- Front frame of a 43 mm talking cube (corners R4): frames the display and locates the circuit board. Datum: middle of the front face; x right, y rear, z up.
- Body: rim at y 4, inside 40 square, with the vestige of its gate at the bottom, x -10; bosses at (±17, ±17), faces y 5.1. Screws 2 x 10, countersunk heads 3.8 across.
- Display: 31.5 x 33.7 x 2, centred, front y 2.8, with 1 mm of squeezed foam before it. Lit area 27.7 square, centre z 1.1. Tail 6.5 wide leaves at the bottom.
- Board: front face y 5.5, 1.2 thick; round hole 2.3 at (-17.4, 11), slot 2.3 high at (17.4, -8). Thumb presses put up to 37 N downward on either.
- Body's board rests at the sides: left z ±6.8; right z 3.5, -4, -12.
- USB notch in the body's left wall: 9.4 wide, centred on z 0, open forward; leave it free behind y 6.5. The wall round it is recessed 0.3 for the plug's body.
- Indoor use; make 50,000 a year.

The frame is injection moulded in ABS. All its features run front to back, so a straight-pull mould makes it.

The 1.8 mm face has a 28.4 mm window, 0.35 clear of the lit area's sides. Behind it a pocket with 0.15 mm play a side locates the display, and a 0.4 lead-in helps it enter. Four posts seat on the body's bosses at y 5.1, so the screws clamp plastic on plastic and only foam presses on the glass. Each post wraps its screw except for a gap narrower than the thread, so the screw can't lean on the display.

Two pins, 2.15 mm across, enter the board. Alone they would bend over 4.3 mm, from face to mid-board. Ribs tie them to the lip up to the board, which leaves 0.6 free. More ribs back the board opposite the body's side rests.

A tongue fills the front of the USB notch, and a gap at the bottom lets the tail out.

The part in CadQuery (millimetres):

```python
"""Bezel."""

import math
import cadquery as cq

SIDE = 43
CORNER = 4
EDGE = 0.7
HALF = SIDE / 2
SEAM = 4
WINDOW, WINDOW_R, WINDOW_UP, WINDOW_EDGE = 28.4, 1.8, 1.1, 0.3
SCREW_PITCH, SEAT_D, SEAT_DEEP, SEAT_BREAK = 34, 4.4, 0.4, 0.15
DRAFT, SKIN_DRAFT, LEAD_IN = 0.5, 1, 0.3  # degrees, degrees, mm
SLOPE = math.tan(math.radians(DRAFT))
FACE = 1.8
FRONT_WALL = 1.5
RIB = 1.0
TALL_RIB = 1.2
FRONT_IN = HALF - FRONT_WALL
LIP, LIP_PLAY, ROOT_R = 1.0, 0.1, 0.3
HEAD_D = 3.8
CLEAR_D = 2.3
BOSS_D = 4.5
BOSS_Y = 5.1
BOSS_IN = (SCREW_PITCH - BOSS_D) / 2
NECK_R = CLEAR_D / 2 - BOSS_Y * SLOPE  # where a countersink meets its drafted hole
NECK_DEEP = SEAT_DEEP + HEAD_D / 2 - NECK_R
PANEL_W = 31.5
PANEL_H = 33.7
PANEL_PLAY = 0.15
PANEL_LEAD, PANEL_LEAD_L, POST_GAP = 0.4, 0.8, 1.1  # lead-in of the pocket; gap in each post at the frame's corner
TAIL_GAP = 9
PANEL_STOP_X, STOP_RIB = 10, 1.1
BOARD_Y = 5.5
BOARD_T = 1.2
PARTS_Y = BOARD_Y + BOARD_T
PINS_AT = ((-17.4, 11), (17.4, -8))
PIN_HOLE = 2.3
PIN_PLAY = 0.15
PIN_L = 2.4
REST_IN = 17.9
KEY_Z = 3.5
SPEAKER_STOPS = (-4, -12)
SIDE_RESTS = ((-1, 6.8), (-1, -6.8), (1, KEY_Z), *((1, z) for z in SPEAKER_STOPS))  # (side, z)
USB_H = 3.26
PORT_W = 9.4
PORT_H = 3.6
PLUG_RECESS = 0.3
PORT_Y = PARTS_Y + USB_H / 2
PRY_W, PRY_DEEP = 6, 0.6
GATE_X, SHUT_DRAFT = -10, 5  # the shell's gate lies on its lower front rim, in the bezel's pry slot
CORNERS = [(sx, sz) for sz in (1, -1) for sx in (-1, 1)]


def patch(y, x0, x1, z0, z1, r=0):
    """A rectangle from x0 to x1 and z0 to z1 at depth y."""
    sketch = cq.Sketch().rect(abs(x1 - x0), abs(z1 - z0))
    if r:
        sketch = sketch.vertices().fillet(r)
    return cq.Workplane("XZ", origin=((x0 + x1) / 2, y, (z0 + z1) / 2)).placeSketch(sketch)


def outline(y, half):
    """The cube's rounded square, drawn in or out to this half width, at depth y."""
    return patch(y, -half, half, -half, half, CORNER - HALF + half)


def drafted(sketch, to_y, angle=DRAFT):
    """A sketch parallel to the screen, drawn out to depth to_y; it narrows on the way by the draft angle."""
    return sketch.extrude(sketch.plane.origin.y - to_y, taper=angle)


def flat_edges(part, y):
    """The edges of the flat faces at depth y."""
    return part.faces("|Y").filter(lambda f: abs(f.Center().y - y) < 0.001).edges()


def turned(x, y, z, way, *profile):
    """A round feature along the depth. It starts at y and runs to the rear (way 1) or front (-1); profile: (radius, distance from y)."""
    points = [(0, 0), *[(r, way * along) for r, along in profile], (0, way * profile[-1][1])]
    return cq.Workplane("XY", origin=(x, y, z)).polyline(points).close().revolve(360, (0, 0, 0), (0, 1, 0))


def screw_seat(x, y, z, way):
    """A sunk, countersunk seat, and the clearance hole through the post behind it."""
    return turned(x, y, z, way, (SEAT_D / 2 + SEAT_BREAK, 0), (SEAT_D / 2, SEAT_BREAK), (SEAT_D / 2, SEAT_DEEP), (HEAD_D / 2, SEAT_DEEP),
                  (NECK_R, NECK_DEEP), (CLEAR_D / 2, BOSS_Y))


def bezel_slot():
    """The slot in the bezel's underside by which it is lifted; it also leaves room for the vestige of the shell's gate."""
    return drafted(patch(SEAM, GATE_X - PRY_W / 2, GATE_X + PRY_W / 2, -HALF - RIB, LIP_PLAY - FRONT_IN), SEAM - PRY_DEEP, SHUT_DRAFT)


lip_out = FRONT_IN - LIP_PLAY
lip_in = lip_out - LIP
pocket_x, pocket_z = PANEL_W / 2 + PANEL_PLAY, PANEL_H / 2 + PANEL_PLAY
hollow = (
    drafted(patch(BOSS_Y, -lip_in, lip_in, -BOSS_IN, BOSS_IN), FACE)
    .union(drafted(patch(BOSS_Y, -BOSS_IN, BOSS_IN, -lip_in, lip_in), FACE))
    .union(drafted(patch(BOSS_Y, -pocket_x, pocket_x, -pocket_z, pocket_z), FACE))
)

bezel = drafted(outline(SEAM, HALF), 0, SKIN_DRAFT).faces("<Y").edges().fillet(EDGE)

# Lip
bezel = bezel.union(outline(SEAM, lip_out).extrude(SEAM - BOSS_Y)).faces(">Y").edges().chamfer(LEAD_IN)

# Hollow, less the four posts that seat on the bosses and locate the panel
bezel = bezel.cut(hollow)
for sx, sz in CORNERS:
    x = sx * PANEL_STOP_X
    bezel = bezel.union(
        drafted(patch(FACE, x - STOP_RIB / 2, x + STOP_RIB / 2, sz * pocket_z, sz * (lip_in + LEAD_IN)), BOSS_Y - LEAD_IN)
    )

# Ribs that back the board opposite the shell's rests, against the push of the plugs, and two that tie the pins to the lip
for s, z in SIDE_RESTS + tuple((math.copysign(1, x), z) for x, z in PINS_AT):
    bezel = bezel.union(
        drafted(patch(FACE, s * REST_IN, s * (lip_out - 1.5 * LEAD_IN), z - TALL_RIB / 2, z + TALL_RIB / 2), BOARD_Y)
    )
bezel = flat_edges(bezel, FACE).fillet(ROOT_R)

# Lead-in for the panel, on posts and ribs
mouth = patch(BOSS_Y, -pocket_x - PANEL_LEAD, pocket_x + PANEL_LEAD, -pocket_z - PANEL_LEAD, pocket_z + PANEL_LEAD)
bezel = bezel.cut(drafted(mouth, BOSS_Y - 2 * PANEL_LEAD_L, math.degrees(math.atan2(PANEL_LEAD, PANEL_LEAD_L))))

# Pins for the board, with a lead-in; they enter it before it meets the display's tape
r, foot, high = (PIN_HOLE - PIN_PLAY) / 2, BOARD_Y - FACE, BOARD_Y + PIN_L - FACE
for x, z in PINS_AT:
    bezel = bezel.union(
        turned(x, FACE, z, 1, (r + foot * SLOPE, 0), (r - (PIN_L - 2 * LEAD_IN) * SLOPE, high - 2 * LEAD_IN), (r - 1.5 * LEAD_IN, high))
    )

# Gap for the display's tail, and the tongue that closes the USB notch
bezel = bezel.cut(patch(SEAM, -TAIL_GAP / 2, TAIL_GAP / 2, -HALF, -pocket_z).extrude(SEAM - BOARD_Y))
bezel = bezel.union(
    patch(SEAM, PLUG_RECESS - HALF, -lip_out, -PORT_W / 2 + LIP_PLAY, PORT_W / 2 - LIP_PLAY).extrude(SEAM - (PORT_Y - PORT_H / 2))
)

# Pry slot
bezel = bezel.cut(bezel_slot())

# Window
bezel = bezel.cut(
    patch(0, -WINDOW / 2, WINDOW / 2, WINDOW_UP - WINDOW / 2, WINDOW_UP + WINDOW / 2, WINDOW_R).extrude(-FACE)
)
bezel = bezel.newObject(bezel.faces("<Y").val().innerWires()[0].Edges()).fillet(WINDOW_EDGE)

# Sunk screw seats. Each post wraps its screw but for a gap narrower than the thread, so the screw can't lean on the panel's frame
for sx, sz in CORNERS:
    x, z = sx * SCREW_PITCH / 2, sz * SCREW_PITCH / 2
    bezel = bezel.cut(screw_seat(x, 0, z, 1))
    bezel = bezel.cut(drafted(patch(BOSS_Y, sx * BOSS_IN, x, z - sz * POST_GAP, z - sz * LIP_PLAY), FACE + ROOT_R))

result = bezel
```
